A robot's forearm tube is turned by a steel shaft, and this piece joins them inside the tube's rear end. Measured from that end, the tube is bored to 19 mm for 1.5 mm and then to 18 mm down to 16.5 mm, with an M3 screw through its wall at 8 mm; the shaft, 5.99 mm in diameter, reaches 16 mm in and has a 2 mm cross hole at 11.5 mm, square to the screw. Outside, 2 mm from the tube's end, is a ball bearing whose inner ring is 7.8 mm across and must be the only part touched. The joint passes 1.0 N m of torque and 0.4 N m of bending, and the tube must come off for service while the shaft stays; 2,000 a year.

The shaft side can be permanent and the tube side must come apart, so I use a spring pin for one and a screw for the other. The pin passes through plug and shaft in a 2 mm hole. At 1.0 N m each of its two shear planes sees 1.0 / 0.006 = 167 N, far below a heavy 2 mm pin's 2.8 kN in double shear. The tube's screw has an M3 thread in the plug's wall, about 6 mm long.

The body is 17.96 mm across, 0.04 mm under the tube's bore, and 16 mm long to resist the bending. A rim of 18.85 mm stops against the step in the tube's mouth and sets the depth. The 7.6 mm nose is 2 mm long and meets only the bearing's inner ring.

It is turned from 6061-T6 bar, with the outside and the reamed 6.03 mm bore in one chucking so that the tube runs true.

The model, in OpenSCAD:

```openscad
// Tube plug.

$fn = 96;

M3 = 3;
LEAD_IN = 0.4;
EDGE_BREAK = 0.3;
SHAFT_BODY_D = 7.6;
TUBE_SEAT = 18;
TUBE_MOUTH = 19;
TUBE_MOUTH_L = 1.5;
CROSS_AT = 8;
PLUG_D = TUBE_SEAT - 0.04;
PLUG_RIM_D = TUBE_MOUTH - 0.15;
PLUG_L = 16;
PLUG_BORE = 6.03;
PLUG_NOSE = 2;
PIN_D = 2;
PIN_AT = 11.5;
eps = 0.01;

// Half the section of a plug in the tube: it ends flush at z = 0, and its rim stops in the tube's mouth.
module plug_section(length) {
    r = PLUG_D / 2;
    rim_r = PLUG_RIM_D / 2;
    polygon([
        [0, -length],
        [r - LEAD_IN, -length],
        [r, LEAD_IN - length],
        [r, -TUBE_MOUTH_L],
        [rim_r, -TUBE_MOUTH_L],
        [rim_r, 0],
        [0, 0]
    ]);
}

module plug() {
    difference() {
        union() {
            rotate_extrude() plug_section(PLUG_L);
            translate([0, 0, -PLUG_NOSE])
                cylinder(d = SHAFT_BODY_D, h = 2 * PLUG_NOSE);
        }

        // bore, with its edge broken at the nose
        translate([0, 0, -PLUG_L - 1])
            cylinder(d = PLUG_BORE, h = PLUG_L + PLUG_NOSE + 2);
        translate([0, 0, PLUG_NOSE - EDGE_BREAK - eps])
            cylinder(r1 = PLUG_BORE / 2 - eps,
                     r2 = PLUG_BORE / 2 + EDGE_BREAK + eps,
                     h = EDGE_BREAK + 2 * eps);

        // pin hole, through both walls
        translate([0, 0, -PIN_AT])
            rotate([0, 90, 0])
                cylinder(d = PIN_D, h = 2 * PLUG_D, center = true);

        // tapped
        translate([0, 0, -CROSS_AT])
            rotate([-90, 0, 0])
                cylinder(d = M3, h = PLUG_D);
    }
}

plug();
```
